- Job: generate helical gears on a shaping machine, cutting on each axial stroke. Datum: spindle shoulder and axis.
- Pilot: takes a 44.443 mm bore, +0.005/−0.
- Shoulder key: 9.53 mm wide, 2.38 mm high, centred across the axis, at most 70 mm long.
- Clamp at the front: washer and nut up to 80 mm across, 7 mm high, 20 kN. They must stay behind the cutting edges, because work may have a shoulder.
- Guide: left-hand, 992 mm lead.
- Work: ASA B6.1 stub gears, external from 20 teeth, internal from 120; normal module 1.5, pressure angle 20°, helix 20°.
- A dial gauge must read runout on the mounted cutter.
- Load: 1,500 N along the helix, possibly on one tooth; peak speed 31 m/min, flooded with oil.
- Sharpening: at least 4 mm of axial life, true profile throughout.
- Room: 135 mm diameter, 45 mm high. Mass: 1.8 kg at most.
- Quantity: 200 a year.

The guide fixes the tooth count: 992 × sin 20° / (π × 1.5) = 72. M2 high-speed steel suits 31 m/min under oil. At 200 a year it is turned from bar, then milled, hardened and ground.

The front is a bowl 13.5 mm deep, so a 7 mm clamp stack stays behind the edges even after 5 mm of sharpening. Its seat is 80.5 mm across, with a groove where the wheel runs off.

The teeth are 3.3 mm deep and taper backward at 6°, which relieves tips and flanks and keeps an involute at every section. Each has a flat face square to the helix, with 5° of rake, so neither flank edge is left obtuse. Separate base circles for the two flanks correct the distortion from rake.

On the back, a 95 mm band gives the gauge a plain cylinder. The 9.63 × 2.88 mm key slot stops inside it, at 84 mm long. A 45° cone behind the teeth saves mass and lets tools run out.

CAD program (build123d, mm):

```python
"""Cutter."""

from math import acos, atan, cos, degrees, pi, radians, sin, tan
from build123d import *

BORE_SIZE, BORE_TOLERANCE = 44.443, 0.005  # standard shaper cutter bore, toleranced upward
BORE_D = BORE_SIZE + BORE_TOLERANCE / 2
BORE_CHAMFER = 1
LEAD_IN, LEAD_IN_ANGLE = 1.5, 10
BAND_D, BAND_H, BAND_CHAMFER = 95, 8, 0.5  # indicating band
NECK_R = 1.5
BACK_ANGLE = 45  # cone that ends the teeth
WEB = 24.5  # mounting face to retaining face
SEAT_D = 80.5  # retaining face
GROOVE_DEPTH, GROOVE_R = 1.5, 1  # wheel relief round the retaining face
LAND_D, LAND_Z, LAND_H, LAND_ANGLE = 92, 24.8, 2, 12  # ground land at the foot of the bowl; the wheel runs off both its edges
BOWL_ANGLE = 23
KEY_W, KEY_H = 9.53, 2.38  # 3/8 x 3/32 in face key of the US cutter standard
SLOT_L, SLOT_R = 84, 0.5  # the drive slot ends inside the band
SLOT_W, SLOT_DEPTH = KEY_W + 0.1, KEY_H + SLOT_R  # the key clears floor and corners
TEETH = 72
MODULE = 1.5  # normal
PRESSURE_ANGLE = 20  # standard
HELIX = -20  # left hand
ADDENDUM, DEDENDUM = 1.1, 1.1
NEW_SHIFT = 0.6  # profile shift at the new cutting face, in modules
ROOT_R = 0.65  # ends just above the lowest point that touches the work
TIP_CHAMFER_H, TIP_CHAMFER_W = 0.15, 0.2  # down the flank and across the tip, on both corners
FACE_Z = 38  # middle of the tip edges
TOOTH_LENGTH = 15
TIP_RELIEF = 6  # gives 2.2 of side relief
RAKE = 5  # standard
RISER_OFFSET = 2.7  # middle of a tip edge to the foot of its riser
STEP_R = 0.5  # at the foot of the riser
STEP_L, STEP_W, STEP_H = 12, 6, 4  # room that is cleared over each tooth
PITCH_ANGLE = 360 / TEETH
PITCH_R = TEETH * MODULE / cos(radians(HELIX)) / 2
BASE_R = PITCH_R * cos(atan(tan(radians(PRESSURE_ANGLE)) / cos(radians(HELIX))))
LEAD = 2 * pi * PITCH_R / tan(radians(HELIX))  # of the machine's helical guide
DEPTH = (ADDENDUM + DEDENDUM) * MODULE
HEEL_Z = FACE_Z - TOOTH_LENGTH
BLANK_H = FACE_Z + 1
FLOOR_Z = WEB - GROOVE_DEPTH
LAND_TOP = LAND_Z + LAND_H
LEAD_IN_R = BORE_D / 2 + LEAD_IN * tan(radians(LEAD_IN_ANGLE))


def shift(z):
    """Profile shift at height z. It falls toward the back, which relieves tips and flanks."""
    return NEW_SHIFT - (FACE_Z - z) * tan(radians(TIP_RELIEF)) / MODULE


def tip_r(z):
    return PITCH_R + (shift(z) + ADDENDUM) * MODULE


def root_r(z):
    return PITCH_R + (shift(z) - DEDENDUM) * MODULE


def land_r(z):
    return LAND_D / 2 + (z - LAND_Z) * tan(radians(LAND_ANGLE))


def bowl_r(z):
    return land_r(LAND_TOP) + (z - LAND_TOP) * tan(radians(BOWL_ANGLE))


def back_r(z):
    return tip_r(HEEL_Z) - (HEEL_Z - z) * tan(radians(BACK_ANGLE))


def twist(z):
    return 360 * (z - FACE_Z + TOOTH_LENGTH / 2) / LEAD


def flank_base_r(side):
    """Each flank has its own base circle, corrected so that its raked edge cuts the true involute."""
    r, helix = root_r(FACE_Z) + MODULE, radians(HELIX)
    slope = tan(acos(BASE_R / r))
    edge_rise = (tan(radians(RAKE)) - side * tan(helix) * slope) * cos(helix) ** 2
    side_relief = tan(radians(TIP_RELIEF)) * tan(radians(PRESSURE_ANGLE)) / cos(helix)
    return r * cos(atan(slope + edge_rise * side_relief))


def involute(r, side):
    angle = acos(flank_base_r(side) / r)
    return tan(angle) - angle


def flank_point(height, z, side):
    """A point above the root on one flank (side 1 or -1) of the tooth space before the first tooth."""
    r = root_r(z) + height
    half_tooth = (pi / 2 + 2 * shift(z) * tan(radians(PRESSURE_ANGLE))) / TEETH + involute(PITCH_R, side) - involute(r, side)
    middle = twist(z) - PITCH_ANGLE / 2
    return Vector(r, 0, z).rotate(Axis.Z, middle + side * (PITCH_ANGLE / 2 - degrees(half_tooth)))


def tip_chamfer(z, side):
    """From the flank up across the tip corner, and as far again into the open."""
    foot = flank_point(DEPTH - TIP_CHAMFER_H, z, side)
    rise = Vector(TIP_CHAMFER_H, side * TIP_CHAMFER_W).rotate(Axis.Z, degrees(atan(foot.Y / foot.X)))
    return foot, foot + 2 * rise


def rake_plane():
    """The first tooth's cutting face, square to the helix and raked toward the axis; x runs outward along its riser."""
    outward = Vector(cos(radians(RAKE)), 0, sin(radians(RAKE)))
    across = Vector(0, cos(radians(HELIX)), -sin(radians(HELIX)))
    face = Plane((tip_r(FACE_Z), 0, FACE_Z), x_dir=outward, z_dir=outward.cross(across))
    return Plane(Rot(Z=twist(FACE_Z)) * face.location * Location((0, -RISER_OFFSET, 0), -PITCH_ANGLE / 2))


def tooth_space():
    """One tapered helical space, which runs out at both ends."""
    with BuildPart() as space:
        for i in range(-1, 6):
            z = HEEL_Z + TOOTH_LENGTH * i / 4
            heights = 0, DEPTH / 2, DEPTH - TIP_CHAMFER_H
            left, right = ([flank_point(height, z, side) - (0, 0, z) for height in heights] for side in (1, -1))
            mouth = [tip_chamfer(z, side)[1] - (0, 0, z) for side in (1, -1)]
            with BuildSketch(Plane.XY.offset(z)) as section:
                with BuildLine():
                    ThreePointArc(*left)
                    ThreePointArc(*right)
                    Line(left[0], right[0])
                    Polyline(left[-1], *mouth, right[-1])
                make_face()
                fillet(section.vertices().sort_by(Axis.X)[:2], ROOT_R)
        loft()
    return space.part


def sharpening_step():
    """The notch across the rim that leaves one cutting face and its riser."""
    face = rake_plane()
    with BuildPart() as step:
        with BuildSketch(Plane(face.origin, x_dir=face.y_dir, z_dir=face.x_dir)):
            RectangleRounded(STEP_W, STEP_H, STEP_R, align=Align.MIN)
        extrude(amount=STEP_L, both=True)
    return step.part


bore_r, band_r, seat_r = BORE_D / 2, BAND_D / 2, SEAT_D / 2
neck, groove_out, groove_in = (back_r(BAND_H), BAND_H), (LAND_D / 2, FLOOR_Z), (seat_r, FLOOR_Z)
space, step = tooth_space(), sharpening_step()
with BuildPart() as cutter:
    # Turned body: hub, back cone, tip cone, bowl, land, groove, retaining face, bore
    with BuildSketch(Plane.XZ) as section:
        Polygon(
            (bore_r, BORE_CHAMFER), (bore_r + BORE_CHAMFER, 0),
            (band_r - BAND_CHAMFER, 0), (band_r, BAND_CHAMFER), (band_r, BAND_H), neck,
            (tip_r(HEEL_Z), HEEL_Z), (tip_r(BLANK_H), BLANK_H),
            (bowl_r(BLANK_H), BLANK_H), (land_r(LAND_TOP), LAND_TOP), (LAND_D / 2, LAND_Z), groove_out, groove_in,
            (seat_r, WEB), (LEAD_IN_R, WEB), (bore_r, WEB - LEAD_IN),
            align=None,
        )
        for corner, radius in ((neck, NECK_R), (groove_out, GROOVE_R), (groove_in, GROOVE_R)):
            fillet(section.vertices().sort_by_distance(corner)[0], radius)
    revolve(axis=Axis.Z)
    # Drive slot in the mounting face
    with BuildPart(mode=Mode.SUBTRACT) as slot:
        with BuildSketch():
            SlotOverall(SLOT_L, SLOT_W)
        extrude(amount=SLOT_DEPTH)
        fillet(slot.edges().group_by(Axis.Z)[-1], SLOT_R)
    # Teeth and their cutting faces
    with PolarLocations(0, TEETH):
        add(space, mode=Mode.SUBTRACT)
        add(step, mode=Mode.SUBTRACT)

result = cutter.part
```
